This plate closes the underside of a spray drone's tail frame (500 a year, in pesticide mist) and ties two arm stubs, two rails and two landing legs together; both rear rotors at full thrust pull it lengthways with 2 kN. In mm, x aft of the rotor centre and y to each side, it meets rail bolts M4 at (189, ±134) and (209, ±134), 6 mm pins at (218, ±134), leg screws M4 at (214, ±111), (238, ±111) and (243, ±134), and stubs whose outer ends lie at (296.6, ±161.6), 59° off the centre line, with M4 pairs 27 apart at 14, 34 and 68 from the end. It starts level with a bulkhead's front face at x = 178.5, holds a hose tee by an M3 screw at (290, 50), cables at (234, ±76) and a hose at (300, -76), and carries the 2.8 mm tail cover by M3 screws 14 above its top, at (356, 0), (356, ±42) and (239, ±161) on the cover's outside. At its hem, 5 below the plate, the cover's outside has corners at (208, ±145.6), (270, ±176), (326, ±141) and (356, ±68); from there its walls lean in by 1.2°.

The plate has to carry load in its own plane and also offer upright faces for the cover's screws. One 2 mm sheet of 5052-H32 does both: it is laser cut, then five tabs are bent up at an inside radius of 2 mm, which this alloy takes.

Each tab is 14 mm wide, with a 2.5 mm relief on either side so that the bend doesn't tear into the plate. Its 5 mm hole takes an M3 rivet nut, and the tab stands back so that the nut's head, as drawn, ends just short of the cover. As the cover leans in and the tab is upright, the gap is 0.17 mm at the bottom of the 7.5 mm head, 0.09 mm at its middle and only 0.01 mm at its top. A bend can be a few tenths out, so some heads will touch; the cover's wall gives by that much, and its screws draw it onto the heads in any case.

The 2 kN splits over two rails. If a pin carried its 1 kN alone, it would bear on 6 x 2 mm at 83 MPa. The pin holes are therefore cut at 6.0 mm for a tight fit, while the M4 holes are 4.5 mm. Paired slots take the cable and hose ties. A 70 x 90 mm opening lies in the middle. The plate is anodised against the chemicals.

The part in build123d (millimetres):

```python
"""Rear floor."""

import math
from collections import namedtuple
from build123d import *

SIDES = (-1, 1)  # the aircraft's left and right
UP = Vector(0, 0, 1)
CLEAR = {2: 2.4, 3: 3.4, 4: 4.5, 5: 5.5}  # ISO 273 medium
ROTOR_X, ROTOR_Y, ARM_Z = 515, 525, 394
FRONT_SWEEP, REAR_SWEEP = 46, 59  # degrees off the centre line
FRONT_REACH, REAR_REACH = 364, 424  # stub end to rotor axis
FRONT_FOLD, REAR_FOLD = 140, 122
STUB_SCREW_Y = 13.5
PLUG_ROWS = (-14, -34)
FRONT_BOLT_ROWS = (-132, -180)
REAR_BOLT_ROWS = (-68,)
SHEET, BEND_K = 2, 0.38
RAIL_H = 40
FLOOR_Z = ARM_Z - RAIL_H / 2 - SHEET
RAIL_BOLT_Y = 134
BULKHEAD_X = (-55, 89, 180.5)
RIVET_HOLE, RIVET_HEAD = 5, 1.1  # M3 rivet nuts
DOWEL_D = 6
RAIL_DOWELS = (-61, 218)
STUB_DOWEL_ROW = -156
FRONT_HARNESS_TIE, REAR_HARNESS_TIE = (-127.5, 118, -65), (234, 76, 180)  # x, y, heading on the right side
LEG_X = (-90, 226)
LEG_Y = 129
SOCKET_SCREWS = [(-17, 5), (17, 5), (-12, -18), (12, -18)]
LATCH_SCREW = (-24, 9.5)
TANK_LATCH_Y = -66
HEM_Z = 367
SHELL_WALL = 2.8
SHELL_DRAFT = 1.2
SHELL_SCREW_Z = 388
SHELL_SCREW_Y = 42
FRONT_PLAN = [(-273, 72, 40), (-245, 130, 25), (-147, 205, 14), (-94, 145.6, 12), (-5, 145.6, 14)]
REAR_PLAN = [(108, 145.6, 14), (208, 145.6, 20), (270, 176, 12), (326, 141, 14), (356, 68, 40)]
FRONT_SIDE_SCREW = -67
NOSE_X = FRONT_PLAN[0][0]
TAIL_X = REAR_PLAN[-1][0]
PUMP_BOLTS = [(-88, 0), (-88, 72)]
TEE_D = 15
TEE_EYE = 10
FRONT_TEE = (-194, 98)
REAR_TEE = (300, 60)
TIE_SLOT = (6, 2.5)
TIE_SPAN = 10
FLOOR_TIE = (300, -76)
GROMMET_X, GROMMET_Y, GROMMET_D = -218, 72, 20
CAMERA_AT = (-212, 0, 304)
CAMERA_BOLT_Y = 25
BOARD_X = -130
BOARD_HOLES = [(x * 45, y * 20) for x in SIDES for y in SIDES]
Fold = namedtuple("Fold", "start end angle")  # the flange lies to the right of start -> end


def outline(corners, inset=0.0):
    """The face inside corners (x, y, radius), drawn in by inset."""
    points = [Vector(x, y) for x, y, _ in corners]
    if sum(a.cross(b).Z for a, b in zip(points, points[1:] + points[:1])) < 0:
        return outline(corners[::-1], inset)
    arcs = []
    for k, (point, corner) in enumerate(zip(points, corners)):
        a, b = (point - points[k - 1]).normalized(), (points[(k + 1) % len(points)] - point).normalized()
        turn = math.atan2(a.cross(b).Z, a.dot(b))
        point = point + UP.cross(a + b).normalized() * (inset / math.cos(turn / 2))
        radius = max(corner[2] - (inset if turn > 0 else -inset), 0.5) if corner[2] else 0
        run = radius * math.tan(abs(turn) / 2)
        arcs.append((point - a * run, point + (b - a).normalized() * (math.hypot(radius, run) - radius), point + b * run) if radius else (point,))
    edges = []
    for before, arc in zip(arcs[-1:] + arcs, arcs):
        edges.append(Edge.make_line(before[-1], arc[0]))
        if len(arc) == 3:
            edges.append(Edge.make_three_point_arc(*arc))
    return Face(Wire(edges))


def both_sides(half):
    """Corners of one side, and their mirror image about y = 0."""
    return [*half, *((x, -y, r) for x, y, r in half[::-1])]


def spot(place, x=0.0, y=0.0, z=0.0):
    """Where a point of a placed piece lies."""
    return (place * Pos(x, y, z)).position


def way(place, x=0.0, y=0.0, z=0.0):
    """Where a direction of a placed piece points."""
    return spot(place, x, y, z) - place.position


def facing(at, direction):
    return Plane(at, z_dir=direction).location


def allowance(t):
    """Flat length that a right-angled bend takes, at an inside radius of one thickness."""
    return math.pi / 2 * t * (1 + BEND_K)


def fold_line(inside, t):
    """Distance to the bend line of a flange whose inner face stands at inside."""
    return inside - t + allowance(t) / 2


def unfolded(inside, height, t):
    """Distance in the flat to a place on that flange, height over the inner face of the base."""
    return inside + height - 2 * t + allowance(t)


def folded(blank, t, folds):
    """The blank, t thick from z = 0, with its flanges bent up (+) or down (-)."""
    width, zones = allowance(t), []
    for fold in folds:
        start, end = Vector(*fold.start), Vector(*fold.end)
        along = (end - start).normalized()
        out = along.cross(UP)
        edge = out * (width / 2)
        zones.append((start - edge, along, out, (end - start).length, Face(Wire.make_polygon([start + edge, end + edge, end - edge, start - edge]))))
    flats, solids = list(blank.cut(*(z[-1] for z in zones)).faces()), []
    for fold, (root, along, out, length, zone) in zip(folds, zones):
        hinge = Axis(root + UP * (2 * t if fold.angle > 0 else -t), along * (-1 if fold.angle > 0 else 1))
        flanges = [f for f in flats if (f.center() - root).dot(out) > 0 and f.distance_to(zone) < 0.01]
        flats = [f for f in flats if f not in flanges]
        solids += [Solid.extrude(f, UP * t).translate(out * -width).rotate(hinge, abs(fold.angle)) for f in flanges]
        for strip in ShapeList(blank.intersect(zone)).faces():
            reach = [(Vector(v) - root).dot(along) for v in strip.vertices()]
            a, b = root + along * min(reach), root + along * max(reach)
            solids.append(Solid.revolve(Face(Wire.make_polygon([a, b, b + UP * t, a + UP * t])), abs(fold.angle), hinge))
    return Solid.extrude(flats[0], UP * t).fuse(*solids).clean()


class Arm:
    """One corner. root: at the stub's end, x along the arm; hinge: the same, with y toward the inside of the fold."""

    def __init__(self, number, name, end, side, blade_angle):
        self.number, self.name, self.front, self.side = number, name, end < 0, side
        self.outlet, self.throttle = f"J{1 + number}", f"J{5 + number}"  # its sockets on the distribution board
        sweep, self.reach, self.fold = (FRONT_SWEEP, FRONT_REACH, FRONT_FOLD) if self.front else (REAR_SWEEP, REAR_REACH, REAR_FOLD)
        self.heading = side * (180 - sweep if self.front else sweep)
        self.hand = end * side  # +1 folds anticlockwise from above
        self.spin = self.hand  # +1 runs anticlockwise from above; the stator's reaction presses the arm against its open stop
        self.drive = Pos(end * ROTOR_X, side * ROTOR_Y, ARM_Z) * Rot(Z=self.heading)
        self.root = self.drive * Pos(X=-self.reach)
        self.hinge = self.root * Rot(X=0 if self.hand > 0 else 180)
        self.rotor_angle = blade_angle - self.heading
        self.rotor = self.drive * Rot(Z=self.rotor_angle)
        self.bolt_rows = FRONT_BOLT_ROWS if self.front else REAR_BOLT_ROWS

    def screws(self, rows):
        """Places in plan of the screw pairs along the stub."""
        return [tuple(spot(self.root, x, y * STUB_SCREW_Y))[:2] for x in rows for y in SIDES]


ARMS = [Arm(1, "front left", -1, -1, 65), Arm(2, "front right", -1, 1, 4), Arm(3, "rear right", 1, 1, 103), Arm(4, "rear left", 1, -1, 60)]
FRONT_ARMS, REAR_ARMS = ARMS[:2], ARMS[2:]


def shell_seats(front):
    """Places of the shell's screws on its outside, z pointing out."""
    lean = math.tan(math.radians(SHELL_DRAFT))
    end, seats = math.copysign(1, NOSE_X if front else TAIL_X), []
    for side in SIDES if front else (-1, 0, 1):
        seats.append((Vector(NOSE_X if front else TAIL_X, side * SHELL_SCREW_Y, SHELL_SCREW_Z), Vector(end, 0, 0)))
    for side in SIDES:
        if front:
            seats.append((Vector(FRONT_SIDE_SCREW, side * FRONT_PLAN[-1][1], ARM_Z), Vector(0, side, 0)))
        else:
            a, b = (Vector(x, side * y, SHELL_SCREW_Z) for x, y, _ in REAR_PLAN[1:3])
            seats.append(((a + b) / 2, UP.cross(b - a).normalized() * side))
    return [facing(at - out * (lean * (at.Z - 3 - HEM_Z)), out) for at, out in seats]


FRONT_RAIL_BOLTS, REAR_RAIL_BOLTS = (LEG_X[0] + SOCKET_SCREWS[1][0], -52), (LEG_X[1] + SOCKET_SCREWS[0][0], 189)


def punch(places, d):
    """Round holes in the sketch that is being drawn."""
    add([Pos(*place) * Face(Wire.make_circle(d / 2)) for place in places], mode=Mode.SUBTRACT)


def sheet_part(blank, folds=(), t=SHEET):
    with BuildPart() as part:
        add(folded(blank, t, folds)) if folds else extrude(blank, amount=t, dir=UP)
    return part.part


def dowels(front):
    """Places in plan of a box's spring pins, each with the tube that it stands in."""
    pins = [((RAIL_DOWELS[0 if front else 1], side * RAIL_BOLT_Y), f"Side rail-{k}") for k, side in ((1, 1), (2, -1))]
    return pins + [(at, f"Front stub-{arm.number}") for arm in FRONT_ARMS if front for at in arm.screws([STUB_DOWEL_ROW])]


def box_plate(front, edge):
    """What floor and deck of the front or rear box share: the shell's plan, and the holes of stubs and rails."""
    arms = FRONT_ARMS if front else REAR_ARMS
    opening = [(edge, 112, 6), (-44, 133.5 if edge < BULKHEAD_X[0] else 118, 3), (-44, 160, 0), (20, 160, 0)] if front else [(90, 160, 0), (edge, 160, 0)]
    with BuildSketch() as plate:
        add(outline(both_sides(FRONT_PLAN if front else REAR_PLAN), 5.5))
        add(outline(both_sides(opening)), mode=Mode.SUBTRACT)
        punch([p for arm in arms for p in arm.screws(arm.bolt_rows + (() if front else PLUG_ROWS))], CLEAR[4])
        punch([(x, side * RAIL_BOLT_Y) for x in (FRONT_RAIL_BOLTS if front else REAR_RAIL_BOLTS) for side in SIDES], CLEAR[4])
        punch([at for at, _ in dowels(front)], DOWEL_D)
    return plate.sketch


def socket_screws(front):
    """The leg sockets' short screws; the fourth of each is a rail bolt."""
    x0, through = (LEG_X[0], FRONT_RAIL_BOLTS[0]) if front else (LEG_X[1], REAR_RAIL_BOLTS[0])
    return [(x0 + x, side * (LEG_Y + y)) for side in SIDES for x, y in SOCKET_SCREWS if x0 + x != through]


FRONT_TEE_PLACE = Pos(*FRONT_TEE, FLOOR_Z - TEE_D / 2)
REAR_TEE_PLACE = Pos(*REAR_TEE, FLOOR_Z - TEE_D / 2) * Rot(Z=180)
BOARD_POSTS = [(BOARD_X + x, y) for x, y in BOARD_HOLES]
CAMERA_BOLTS = [(CAMERA_AT[0], side * CAMERA_BOLT_Y) for side in SIDES]
TAB_W, TAB_H, TAB_INSIDE = 14, 21, -SHELL_WALL - 0.15 - RIVET_HEAD - SHEET  # tabs for the shells' screws


def tab_seats(front):
    return shell_seats(True)[:2] if front else shell_seats(False)


def harness_tie(front, side):
    """Where in plan an arm's harness is tied to the floor, x pointing to the board."""
    x, y, heading = FRONT_HARNESS_TIE if front else REAR_HARNESS_TIE
    return Pos(x, side * y) * Rot(Z=side * heading)


def floor_flat(front):
    """Blank and folds of a floor."""
    seats = tab_seats(front)
    tabs = [Plane((seat.position.X, seat.position.Y, 0), x_dir=way(seat, z=1), z_dir=UP).location for seat in seats]
    line, tip = fold_line(TAB_INSIDE, SHEET), unfolded(TAB_INSIDE, TAB_H, SHEET)
    with BuildSketch() as blank:
        add(box_plate(front, BULKHEAD_X[0] if front else BULKHEAD_X[2] - SHEET))
        for tab in tabs:
            add(tab * outline(both_sides([(-10, TAB_W / 2 + 2.5, 1), (20, TAB_W / 2 + 2.5, 1)])), mode=Mode.SUBTRACT)
            add(tab * outline(both_sides([(-11, TAB_W / 2, 0), (tip, TAB_W / 2, 3)])))
        punch([tuple(spot(tab, unfolded(TAB_INSIDE, SHELL_SCREW_Z - FLOOR_Z - SHEET, SHEET)))[:2] for tab in tabs], RIVET_HOLE)
        punch(socket_screws(front), CLEAR[4])
        punch([tuple(spot(FRONT_TEE_PLACE if front else REAR_TEE_PLACE, TEE_EYE, TEE_EYE))[:2]], CLEAR[3])
        with Locations(*(harness_tie(front, side) for side in SIDES)), GridLocations(0, TIE_SPAN, 1, 2):
            SlotOverall(*TIE_SLOT, mode=Mode.SUBTRACT)
        if front:
            punch(BOARD_POSTS + [(BULKHEAD_X[0] + LATCH_SCREW[0], TANK_LATCH_Y + y * LATCH_SCREW[1]) for y in SIDES], CLEAR[3])
            punch(PUMP_BOLTS + CAMERA_BOLTS, CLEAR[4])
            punch([(GROMMET_X, side * GROMMET_Y) for side in SIDES], GROMMET_D)
        else:
            with Locations((250, 0)):
                RectangleRounded(70, 90, 15, mode=Mode.SUBTRACT)
            with Locations(FLOOR_TIE), GridLocations(TIE_SPAN, 0, 2, 1):
                SlotOverall(*TIE_SLOT, rotation=90, mode=Mode.SUBTRACT)
    folds = [Fold(tuple(spot(tab, line, -TAB_W / 2 - 1))[:2], tuple(spot(tab, line, TAB_W / 2 + 1))[:2], 90) for tab in tabs]
    return blank.sketch, folds


result = sheet_part(*floor_flat(False))
```
